A tension spring helps an animated dinosaur's nodding head to lift. Its lower end needs an anchor on the neck.

The neck is a solid 30 × 30 mm steel bar. Datum is the bar's left face, at the anchor point. The spring must pull in a plane parallel to that face and 30 mm out from it, in line with its upper anchor on the skull. Its coil is 22 mm over the outside, of 2.8 mm wire, and its end eye has a 16.4 mm opening. Two cable runs, the thicker 6 mm, pass between coil and bar, so that space stays open.

The pull reaches 130 N with the head down. The head nods 30° in all, some thousands of times a week, and the eye must neither walk off nor jam. The spring is hooked on last, by hand. 30 a year.

A plain round peg, square to the bar's face, puts the spring where it is wanted and leaves 30 − 11 = 19 mm between coil and bar for the cables. I turn it from 10 mm mild steel and weld it to the bar.

The pull acts 30 mm out, so the root sees 130 × 30 = 3,900 N mm. On a 10 mm peg that is 40 MPa, low enough for a load that repeats all day.

A groove 3 mm wide and 8 mm in diameter, centred 30 mm from the face, holds the eye. The 2.8 mm wire has just enough play to swivel in it, and the 1 mm shoulders keep it from creeping along. The peg ends at 35 mm, which leaves a 3.5 mm collar outside the groove. The eye's 16.4 mm opening slips over that collar by hand. A 0.5 mm chamfer takes off the sharp edge.

The part in build123d (millimetres):

```python
"""Neck spring post."""

from build123d import *

NECK_BAR = 30  # side of the neck's solid square bar
SPRING_Y = 45
POST_D = 10
POST_GROOVE = (8, 3)
LEAD_IN = 0.5
UP = (Align.CENTER, Align.CENTER, Align.MIN)
reach = SPRING_Y - NECK_BAR / 2

with BuildPart() as part:
    Cylinder(POST_D / 2, reach + POST_D / 2, align=UP)
    chamfer(part.edges().sort_by(Axis.Z)[-1], LEAD_IN)
    with Locations((0, 0, reach)):
        Cylinder(POST_D, POST_GROOVE[1], mode=Mode.SUBTRACT)
        Cylinder(POST_GROOVE[0] / 2, POST_GROOVE[1])

result = part.part
```
